- Covers one side of a sheet-metal gripper and acts as the stop that panel edges are rammed against.
- Datum: midpoint of the rear screw pair, on the gripper's flat side wall; x points to the panel.
- Held by four M5 low-head screws (8.5 mm heads) at x = 0 and 14, y = ±13.6. The fitter must be able to shift it forward by at least 5 mm.
- Must cover, at every setting, a greased slot 12 mm wide from x = 1.3 to 30.7, and the end of a loose 8 mm pin at x = 37, which it keeps in.
- The gripper's nose ends at x = 45.5; the panel must never reach it.
- Room above the wall: 8 mm. Width: 50 mm.
- Oily press shop, repeated knocks. 3,000 a year, with no money for a blanking die.

A 1.5 mm C45 sheet can be laser cut without a blanking die and then hardened against the knocks. Its front edge is at x = 47.3, so the panel meets it 1.8 mm before the nose.

Four slots, 5.5 mm wide, let the plate move 6 mm forward under its screws. The front frame is joggled up 4.2 mm, with bends of 2.25 mm inside radius, the tightest this steel takes at 1.5 times its thickness.

A raised frame alone would let the pin rise 4.2 mm out of its hole. So a 13 mm wide tongue is cut free inside the frame and stays flat on the wall. It ends at x = 41.1, just past the pin's edge at 41, and still covers the pin when the plate is forward. The tongue and the flat rear part also close the greased slot.

The model, in build123d:

```python
"""Impact plate."""

from math import cos, radians, sin
from build123d import *

SCREW_PITCH = 14
SCREW_ROWS = 27.2
PLATE_T, PLATE_W, PLATE_REAR, PLATE_FRONT = 1.5, 37.5, 11.7, 47.3
PLATE_REAR_R, PLATE_FRONT_R = 5, 3
PLATE_SLOT_W, PLATE_TRAVEL = 5.5, 6
JOGGLE_X, JOGGLE_H, JOGGLE_ANGLE = 22.8, 4.2, 55
JOGGLE_R = 1.5 * PLATE_T  # the tightest bend that C45 takes
SLIT_X, TONGUE_W, TONGUE_END, WINDOW_W, WINDOW_END = 21.2, 13, 41.1, 15.6, 42.5
PLATE_SCREWS = [(k * SCREW_PITCH, side * SCREW_ROWS / 2) for side in (-1, 1) for k in range(2)]


def polar(length, angle, start=(0, 0)):
    return start[0] + length * cos(radians(angle)), start[1] + length * sin(radians(angle))


def joggle():
    """The length of the slope between the plate's two bends, and the run of the whole step along X."""
    angle, radii = radians(JOGGLE_ANGLE), 2 * JOGGLE_R + PLATE_T
    slope = (JOGGLE_H - radii * (1 - cos(angle))) / sin(angle)
    return slope, radii * sin(angle) + slope * cos(angle)


def tongue_outline(width, end):
    with BuildSketch() as tongue:
        with Locations((end - width / 2, 0)):
            Rectangle(end - width / 2 - SLIT_X, width, align=(Align.MAX, Align.CENTER))
            Circle(width / 2)
    return tongue.sketch


def plate_outline(longer=0, trim=0):
    """The plate in plan; its flat blank is longer at the front, and has stock to trim at the window's end."""
    with BuildSketch() as plan:
        with Locations((-PLATE_REAR, 0)):
            Rectangle(PLATE_REAR + PLATE_FRONT + longer, PLATE_W, align=(Align.MIN, Align.CENTER))
        fillet(plan.vertices().group_by(Axis.X)[0], PLATE_REAR_R)
        fillet(plan.vertices().group_by(Axis.X)[-1], PLATE_FRONT_R)
        add(tongue_outline(WINDOW_W, WINDOW_END - trim), mode=Mode.SUBTRACT)
        add(tongue_outline(TONGUE_W, TONGUE_END))
        with Locations(*[(x - PLATE_TRAVEL / 2, y) for x, y in PLATE_SCREWS]):
            SlotCenterToCenter(PLATE_TRAVEL, PLATE_SLOT_W, mode=Mode.SUBTRACT)
    return plan.sketch


def joggled(start, end, width):
    """The band that the plate is cut from: flat, a step up, and flat again."""
    top = (JOGGLE_X + joggle()[1], JOGGLE_H)
    low_centre, high_centre = (JOGGLE_X, JOGGLE_R + PLATE_T), (top[0], JOGGLE_H - JOGGLE_R)
    with BuildPart() as band:
        with BuildSketch(Plane.XZ):
            with BuildLine():
                for z in (0, PLATE_T):
                    low, high = JOGGLE_R + PLATE_T - z, JOGGLE_R + z
                    foot, knee = polar(low, JOGGLE_ANGLE - 90, low_centre), polar(high, JOGGLE_ANGLE + 90, high_centre)
                    Line((start, z), (JOGGLE_X, z))
                    RadiusArc((JOGGLE_X, z), foot, -low)
                    Line(foot, knee)
                    RadiusArc(knee, (top[0], JOGGLE_H + z), high)
                    Line((top[0], JOGGLE_H + z), (end, JOGGLE_H + z))
                Line((start, 0), (start, PLATE_T))
                Line((end, JOGGLE_H), (end, JOGGLE_H + PLATE_T))
            make_face()
        extrude(amount=width / 2, both=True)
    return band.part


with BuildPart() as plate:
    add(joggled(-PLATE_REAR, PLATE_FRONT, PLATE_W))
    # the tongue stays flat on the wall and keeps the pivot pin in
    tongue = tongue_outline(TONGUE_W, TONGUE_END)
    extrude(tongue, JOGGLE_H + 2 * PLATE_T, mode=Mode.SUBTRACT)
    extrude(tongue, PLATE_T)
    extrude(plate_outline(), JOGGLE_H + 2 * PLATE_T, both=True, mode=Mode.INTERSECT)

result = plate.part
```
